Please design the hollow post between the drone's arm and its spray head. Datum: the underside of the flange that it hangs from. The flange is 10 mm thick with an M20 × 1.5 thread right through. The head's top face is 96 mm below the datum. It has a 20 mm bore, 12 mm deep, and two M4 screws that point at the axis from opposite sides, 3.8 mm below that face.

The motor's lead passes through, with a plug 11 mm across and 26 mm long on its end. The crew must be able to turn the head to aim its hose fitting, without twisting the lead, and then lock it. A knock of 100 N can come at the spray disc, 153 mm below the datum. 2,000 a year, for wet outdoor use.

The two ends work differently on purpose. The top screws into the flange before the lead goes in. The foot is a plain spigot, 19.94 mm across and 10 mm long, so the head slips on and turns freely. A groove, 4.15 mm wide, takes the tips of the M4 screws at any angle, and holds the head up even if they work a little loose.

The bore is 13 mm, which passes the 11 mm plug. The body is 24 mm across and makes a shoulder at each end, 96 mm apart.

The weakest place is the thread's relief, 17.6 mm outside. There 100 N × 153 mm = 15 N m gives about 41 MPa, far below what 6061-T6 stands. All of it is round, so it is turned from 25 mm bar and anodised.

CAD program (CadQuery, mm):

```python
"""Nozzle stem. Screwed into the flange before the lead goes in. The head slips onto its foot, so that the lead isn't twisted and the elbow can be aimed.
z points up from the middle of the body, so the flange's underside is at z = 48."""

import cadquery as cq

STEM_D = 24
STEM_BORE = 13
STEM_L = 96
STEM_THREAD = 20
STEM_END = 10
NECK_SCREW = 3.8
STEM_GROOVE = (8.6, 4.15)

STEM_RELIEF, STEM_SPIGOT = (STEM_THREAD / 2 - 1.2, 3), STEM_THREAD / 2 - 0.03
STEM_TIP = [(STEM_BORE / 2, STEM_END), (STEM_THREAD / 2 - 1, STEM_END), (STEM_THREAD / 2, STEM_END - 1), (STEM_THREAD / 2, STEM_RELIEF[1]), STEM_RELIEF,
            (STEM_RELIEF[0], 0), (STEM_D / 2, 0)]
GROOVE_FROM, GROOVE_TO = (NECK_SCREW + s * STEM_GROOVE[1] / 2 for s in (-1, 1))
STEM_FOOT = [(STEM_D / 2, 0), (STEM_SPIGOT, 0), (STEM_SPIGOT, GROOVE_FROM), (STEM_GROOVE[0], GROOVE_FROM), (STEM_GROOVE[0], GROOVE_TO), (STEM_SPIGOT, GROOVE_TO),
             (STEM_SPIGOT, STEM_END - 1), (STEM_SPIGOT - 1, STEM_END), (STEM_BORE / 2, STEM_END)]
profile = [*[(r, z + STEM_L / 2) for r, z in STEM_TIP], *[(r, -z - STEM_L / 2) for r, z in STEM_FOOT]]

result = cq.Workplane("XZ").polyline(profile).close().revolve(360, (0, 0), (0, 1))
```
